This lever turns on a robot's shoulder axis and drives a rod that tilts the forearm. Distances run outward from the robot's middle plane.

- Reducer output: Ø180 pilot, face at 135; twelve M12 screws, and three Ø12 pins midway between screws, on Ø124.
- Ball bearing on the shoulder axis: bore 100, from 75 to 95.
- Rod pin, 290 from the axis: Ø70 flange seated at 44, Ø50 shank 32 long inward, M16 screw from inside.
- Rod eye: Ø74, from 57 to 111.
- Plate over the pin's outer end: at 112, pointing back to the axis, 20° downward; four M6, 66 and 87 from the pin, 38 apart.
- Bumper, Ø28: meets a flat 68 below the centreline, 168 out, at 85.
- Gauge pin, Ø10, from outside: radius 151, 10° below the centreline.
- Lower arm, turning on the same axis: holds the ball bearing's outer ring; its hub is Ø258 from 96 to 22.
- Turret's cheek, outside the lever: inner face at 142.

The rod pushes or pulls with 30 kN, at 20° to 153° to the lever. Build 300 yearly.

The rod's middle lies at 84 and the bearing's at 85, so the bearing takes the 30 kN almost without tilt. To allow that, the crank has to step round the rod. A disc outside the rod bolts to the reducer, a bridge crosses over, and a finger on the inner side holds the pin.

Sand-cast ductile iron gives this stepped shape in one piece. Its weight lies close to the axis and costs the drive little.

The rod pulls 40 mm outside the pin's seat, which makes 30 × 0.04 = 1.2 kN m. The finger is therefore 28 mm thick and deepens to a 53 mm boss round the pin. The pin's shank sits in a blind Ø50 bore and its flange on a Ø80 spot face. That face and the plate's pad are both cut from outside, in one set-up, so their distance holds.

The bearing's journal is a ring with a wall of 9 mm. The bridge's flat underside meets the bumper.

CAD program (FreeCAD, mm):

```python
"""Crank. x runs from the shoulder axis to the rod's pin, z up; y = 0 is the robot's middle plane and outward is -y, so distances outward are negative here."""

import math
import FreeCAD as App
import Part
from FreeCAD import Vector

SHOULDER_X, SHOULDER_Z = -300, 650  # shoulder axis, from the robot's swivel axis and its feet
CRANK_L, CRANK_ANGLE = 290, -10  # length, and angle to the horizontal at the axis's zero
PITCH = {3: 0.5, 4: 0.7, 5: 0.8, 6: 1, 8: 1.25, 10: 1.5, 12: 1.75, 16: 2, 20: 2.5}
CLEAR = {3: 3.4, 4: 4.5, 5: 5.5, 6: 6.6, 8: 9, 10: 11, 12: 13.5, 16: 17.5, 20: 22}
ARM_GAUGE = 10
STOCK = 3  # machining stock on castings
DRAFT = 1
LEAD = 0.5  # lead-in chamfer
NIP = 0.02  # interference of a bearing's ring: k6 journals, N7 bores
POINT, REAM_POINT = (math.tan(math.radians(90 - angle / 2)) for angle in (140, 118))  # a drill's point, per radius; of the one before a reamer
FAR, NEAR = Vector(0, 1, 0), Vector(0, -1, 0)


def holes(spots, out, d, depth, kind="drill", blind=False):
    """Cutters for holes; kind is drill, tap or ream."""
    r = d / 2
    end = [(r, -depth - 1), (0, -depth - 1)]
    if blind:
        if kind == "tap":
            core, tip, point = r - PITCH[d] / 2, depth + 2.5 * PITCH[d], POINT
        else:
            core, tip, point = r - 0.1, depth + 1.5, REAM_POINT
        end = [(r, -depth), (core, -depth), (core, -tip), (0, -tip - core * point)]
    return [about(p, out, [(0, 1), (r, 1)] + end) for p in spots]


def seat(at, out, d, depth, lead=LEAD):
    """A bore or recess from its mouth."""
    r = d / 2
    return about(at, out, [(0, STOCK + 1), (r + lead, STOCK + 1), (r + lead, 0), (r, -lead), (r, -depth), (0, -depth)])


def flat(at, out, size, stock=STOCK):
    """A round face taken down to size."""
    return Part.makeCylinder(size / 2, stock + 1, at, out)


def groove(at, out, inner, outer, depth):
    """A ring groove between two diameters, from at into the piece."""
    return about(at, out, [(inner / 2, 0), (outer / 2, 0), (outer / 2, -depth), (inner / 2, -depth)])


def tapped(spots, out, d, depth, blind=True):
    return holes(spots, out, d, depth, "tap", blind)


def clear(spots, out, m, depth):
    return holes(spots, out, CLEAR[m], depth)


def reamed(spots, out, d, depth, blind=True):
    return holes(spots, out, d, depth, "ream", blind)


def zeroing(at, out, gauge, depth, blind=True):
    """Each axis has two such holes, one in either link. They are in line at the axis's zero only, where one gauge pin passes through the first into the second"""
    return reamed([at], out, gauge, depth, blind)


def polar(r, angle):
    return r * math.cos(math.radians(angle)), r * math.sin(math.radians(angle))


def facing(at, z):
    return App.Placement(at, App.Rotation(Vector(0, 0, 1), z))


def ring(centre, r, n, start=0):
    """n points round the y axis, counted from x."""
    return [centre + Vector(a, 0, b) for a, b in (polar(r, start + k * 360 / n) for k in range(n))]


def lathe_solid(outline):
    points = [Vector(r, 0, z) for r, z in outline]
    return Part.Face(Part.makePolygon(points + points[:1])).revolve(Vector(0, 0, 0), Vector(0, 0, 1), 360)


def outline_of(points):
    """A wire from corners (x, y) or (x, y, radius)."""
    corners = [Vector(p[0], p[1], 0) for p in points]
    turns = []
    for k, p in enumerate(points):
        corner = corners[k]
        if len(p) == 2:
            turns.append((corner,))
            continue
        r = p[2]
        u = (corners[k - 1] - corner).normalize()
        v = (corners[(k + 1) % len(corners)] - corner).normalize()
        half = u.getAngle(v) / 2
        reach = r / math.tan(half)
        middle = corner + (u + v).normalize() * (r / math.sin(half) - r)
        turns.append((corner + u * reach, middle, corner + v * reach))
    edges = []
    for before, turn in zip(turns[-1:] + turns[:-1], turns):
        edges.append(Part.LineSegment(before[-1], turn[0]).toShape())
        if len(turn) == 3:
            edges.append(Part.Arc(*turn).toShape())
    return Part.Wire(edges)


def across(wire, y0, y1, draft=0, edge=0):
    """A side-view outline drawn out from y0 to y1; with draft it narrows toward y1, where edge rounds it."""
    h = y0 - y1
    if draft:
        end = wire.makeOffset2D(-abs(h) * math.tan(math.radians(draft)), 2).Wires[0]
        prism = Part.makeLoft([wire, end.translated(Vector(0, 0, h))], True)
    else:
        prism = Part.Face(wire).extrude(Vector(0, 0, h))
    if edge:
        last = min(prism.Faces, key=lambda f: abs(f.CenterOfMass.z - h))
        prism = prism.makeFillet(edge, last.Edges)
    prism.Placement = facing(Vector(0, y0, 0), NEAR)
    return prism


def about(at, axis, outline):
    solid = lathe_solid(outline)
    solid.Placement = facing(at, axis)
    return solid


THICK_WASHER = {5: (5.3, 15, 2), 6: (6.4, 17, 3), 10: (10.5, 28, 4), 16: (17, 40, 6)}  # DIN 7349 for M5, DIN 6340 for the others
CARRIER_D = 180
EAR_SPOT = (-158, 598)
SHOULDER = Vector(SHOULDER_X, 0, SHOULDER_Z)
EAR = Vector(EAR_SPOT[0], 0, EAR_SPOT[1]) - SHOULDER
CRANK_STOP_AT = Vector(168, -85, -68)
HUB_FACE, HUB_RECESS, HUB_BOLT_R = 139, 4, 62
HUB_DOWELS = reamed(ring(NEAR * (HUB_FACE - HUB_RECESS), HUB_BOLT_R, 3), NEAR, 12, 21)
ARM_HALF = 96
HUB_R = 150
SUPPORT = (100, 140, 20)  # sealed bearing between crank and lower arm, which takes the rod's force; the slow compound round its outer ring sets after both reducers hold their hubs
ROD_Y = -84
ROD_EYE_HALF = 27
PIN_PLATE_Y = ROD_Y - ROD_EYE_HALF - 1
FINGER_Y = ROD_Y + ROD_EYE_HALF + 1
FINGER_T = 28
PIN_PLATE_L = 98
PIN_FLANGE_T = 12
PIN_SPOT_D = 80
PIN_SHANK_D = 50
PIN_SHANK_L = 32
PIN_FACE_Y, PIN_BOSS_L = FINGER_Y + PIN_FLANGE_T, 53
PIN_BACK_Y, PIN_FLOOR_Y = PIN_FACE_Y + PIN_BOSS_L, PIN_FACE_Y + PIN_SHANK_L + 4
PIN_PLATE_SPOTS = [(s, w) for s in (66, 87) for w in (-19, 19)]
CRANK_PLATE_ANGLE = 200


def from_pin(pin, angle, s, w):
    """The side-view point s along a pin plate and w across it."""
    return tuple(p + a + b for p, a, b in zip(pin, polar(s, angle), polar(w, angle + 90)))


def plate_block(pin, angle):
    return outline_of([(*from_pin(pin, angle, s, w), r) for s, w, r in ((55, -29, 9), (PIN_PLATE_L, -29, 4), (PIN_PLATE_L, 29, 4), (55, 29, 9))])


def pin_cuts(pin, angle, stock=STOCK):
    """What the crank has for the rod's pin and its plate; the plate's pad and the pin's spot face are cut in one set-up."""
    def at(point, y):
        return Vector(point[0], y, point[1])

    return [flat(at(from_pin(pin, angle, 76, 0), PIN_PLATE_Y), NEAR, 76, stock),
            flat(at(pin, PIN_FACE_Y), NEAR, PIN_SPOT_D),
            seat(at(pin, PIN_FACE_Y), NEAR, PIN_SHANK_D, PIN_SHANK_L + 1, 1),
            *tapped([at(from_pin(pin, angle, *p), PIN_PLATE_Y) for p in PIN_PLATE_SPOTS], NEAR, 6, 16),
            flat(at(pin, PIN_BACK_Y), FAR, THICK_WASHER[16][1] + 4),
            *clear([at(pin, PIN_BACK_Y)], FAR, 16, PIN_BACK_Y - PIN_FLOOR_Y)]


def pin_core(pin):
    """What is cored out for a pin's flange and shank."""
    wide, narrow, face = PIN_SPOT_D / 2 + 2, PIN_SHANK_D / 2 - STOCK, PIN_FACE_Y - STOCK
    return about(Vector(pin[0], 0, pin[1]), FAR, [(0, FINGER_Y - 1), (wide, FINGER_Y - 1), (wide, face), (narrow, face), (narrow, PIN_FLOOR_Y), (0, PIN_FLOOR_Y)])


CRANK_PIN, CRANK_DISC_Y, CRANK_NECK_Y = (CRANK_L, 0), -125, -ARM_HALF - 3
CRANK_BRIDGE = [(136, 0, 4), (186, 14, 4), (186, CRANK_STOP_AT.z, 4), (119, CRANK_STOP_AT.z, 4), (134, -30, 60)]
CRANK_TOOLING = [*holes(ring(FAR * CRANK_DISC_Y, 126, 4, 45), FAR, 8, HUB_FACE - 1 + CRANK_DISC_Y),
                 *holes([Vector(CRANK_L - 49, PIN_BACK_Y + STOCK, 19)], FAR, 8, PIN_BACK_Y + STOCK - FINGER_Y)]  # they hold it on the mill
CRANK_ZERO = zeroing(App.Rotation(Vector(0, 1, 0), CRANK_ANGLE).multVec(EAR) + NEAR * (HUB_FACE - 1), NEAR, ARM_GAUGE, 12)
CRANK_CUTS = [flat(NEAR * HUB_FACE, NEAR, 216),
              seat(NEAR * HUB_FACE, NEAR, CARRIER_D, HUB_RECESS),
              *tapped(ring(NEAR * (HUB_FACE - HUB_RECESS), HUB_BOLT_R, 12, 15), NEAR, 12, HUB_FACE - HUB_RECESS + CRANK_NECK_Y, False),
              *HUB_DOWELS, *CRANK_ZERO,
              *pin_cuts(CRANK_PIN, CRANK_PLATE_ANGLE, HUB_FACE + PIN_PLATE_Y),
              flat(FAR * (SUPPORT[2] + 1 - ARM_HALF), FAR, 110),
              groove(FAR * (SUPPORT[2] + 2 - ARM_HALF), FAR, SUPPORT[0] + NIP, SUPPORT[0] + 40, SUPPORT[2] + 1)]


def finger(x0):
    """The finger's side view, from x0 to its round end at the pin."""
    pin, r = Vector(CRANK_PIN[0], CRANK_PIN[1], 0), PIN_SPOT_D / 2 - 1
    sides = []
    for a, b in ((Vector(170, 8, 0), Vector(CRANK_L - 9, 37, 0)), (Vector(170, -65, 0), Vector(CRANK_L + 9, -37, 0))):
        u = (b - a).normalize()
        along = (pin - a).dot(u)
        away = (pin - a - u * along).Length
        sides.append((a + u * ((x0 - a.x) / u.x), a + u * (along - math.sqrt(r**2 - away**2))))
    (a, b), (d, c) = sides
    return Part.Wire([Part.LineSegment(a, b).toShape(), Part.Arc(b, pin + Vector(r, 0, 0), c).toShape(),
                      Part.LineSegment(c, d).toShape(), Part.LineSegment(d, a).toShape()])


def crank_casting():
    top = FINGER_Y + FINGER_T
    crank = about(Vector(0, 0, 0), FAR, [(41, 1 - HUB_FACE), (CARRIER_D / 2 - STOCK - 1, 1 - HUB_FACE), (CARRIER_D / 2 - STOCK, -HUB_FACE - STOCK), (105, -HUB_FACE - STOCK), (108, 1 - HUB_FACE), (HUB_R - 3, 1 - HUB_FACE), (HUB_R, 4 - HUB_FACE), (HUB_R, CRANK_DISC_Y - 3), (HUB_R - 3, CRANK_DISC_Y),
                                         (82, CRANK_DISC_Y), (76, CRANK_DISC_Y + 6), (75, CRANK_NECK_Y - 3), (72, CRANK_NECK_Y), (54, CRANK_NECK_Y), (53, SUPPORT[2] + 1 + STOCK - ARM_HALF), (41, SUPPORT[2] + 1 + STOCK - ARM_HALF)])
    for solid in (
        across(outline_of([(110, 56), (189, 17, 6), (189, -71, 6), (90, -98)]), CRANK_DISC_Y, 1 - HUB_FACE),
        across(outline_of(CRANK_BRIDGE), CRANK_DISC_Y - 1, top, DRAFT, 3),
        across(outline_of([(48, 44), (176, 12), (176, -62), (44, -50)]), CRANK_DISC_Y - 1, CRANK_NECK_Y - 5, DRAFT, 3),  # web
        across(plate_block(CRANK_PIN, CRANK_PLATE_ANGLE), PIN_PLATE_Y - STOCK, FINGER_Y + 1),
        across(outline_of([(180, 0), (205, 0), (215, -55), (180, -60)]), PIN_PLATE_Y + 2, FINGER_Y + 1),
        across(finger(170), FINGER_Y, top, DRAFT),
        across(finger(CRANK_L - 76), FINGER_Y, PIN_BACK_Y + STOCK, DRAFT),
    ):
        crank = crank.fuse(solid)
    crank = crank.removeSplitter()
    gap = Part.makeBox(83, PIN_FACE_Y - STOCK - FINGER_Y + 1, 140, Vector(CRANK_L - 33, FINGER_Y - 1, -70))
    return crank.cut([pin_core(CRANK_PIN), gap])


casting = crank_casting()
features = CRANK_TOOLING + CRANK_CUTS

result = casting.cut(features).removeSplitter()
Part.show(result)
```
